Design a post that holds a small air valve and a plug splitter upright on the lid of a robot's suction head. The lid is 5052 aluminium. Take heights from its top, x outward from the head's axis, y sideways.

Both devices screw to an upright face at x = 212 that looks outward, with M4 x 30 screws through 22 mm bodies. The valve's screws are at y = 82, heights 142 and 178. The splitter's are at y = 96, heights 45 and 100, and its body covers y = 78 to 114.

The lid ends at y = 92. An air cylinder's mount takes the room up to y = 29. When the head is drawn up, a wall slides past at x = 190.

Each device weighs under 200 g, but someone will pull at a hose: allow 100 N at height 160. One per robot, 200 a year.

Room behind the mounting face is short: 22 mm to the passing wall. A flat plate 9.53 mm thick leaves about 12 mm of air and gives the M4 screws full thread, which a thin bent bracket would not.

The plate is 5052, so it can be welded straight to the lid and needs no screwed foot. It is laser-cut, drilled, tapped and tumbled.

Its foot runs from y = 44 to 86. That leaves 6 mm of lid for the weld on one side and 15 mm to the cylinder's mount on the other. From height 28 upward the plate widens to y = 114, beyond the lid's edge, to back the whole splitter. It is 235 mm high, with its outer top corner cut away.

A pull of 100 N at 160 mm bends the foot, 42 mm wide, with 16 N m. At a section modulus of 636 mm³ that is 25 MPa, which welded 5052 bears.

The part in CadQuery (millimetres):

```python
"""Valve post, drawn lying on its back: x here is the brief's y, y is the height over the lid, and the face z = 9.53 is the mounting face at the brief's x = 212."""

import cadquery as cq

VALVE_SCREWS = [(-18, 0), (18, 0)]
LID = 9.53
HEAD_VALVE_AT = (82, 160)
POST_SCREWS = {"valve": [(HEAD_VALVE_AT[0], HEAD_VALVE_AT[1] + x) for x, _ in VALVE_SCREWS], "splitter": [(96, 45), (96, 100)]}

blank = (
    cq.Workplane("XY")
    .polyline([(44, 0), (86, 0), (114, 28), (114, 200), (60, 235), (44, 235)])
    .close()
    .extrude(LID)
    .edges("|Z and (not <Y)")
    .fillet(4)
)

# Threads right through a plate.
result = (
    blank.faces(">Z")
    .workplane(origin=(0, 0, LID))
    .pushPoints(POST_SCREWS["valve"] + POST_SCREWS["splitter"])
    .hole(4)
)
```
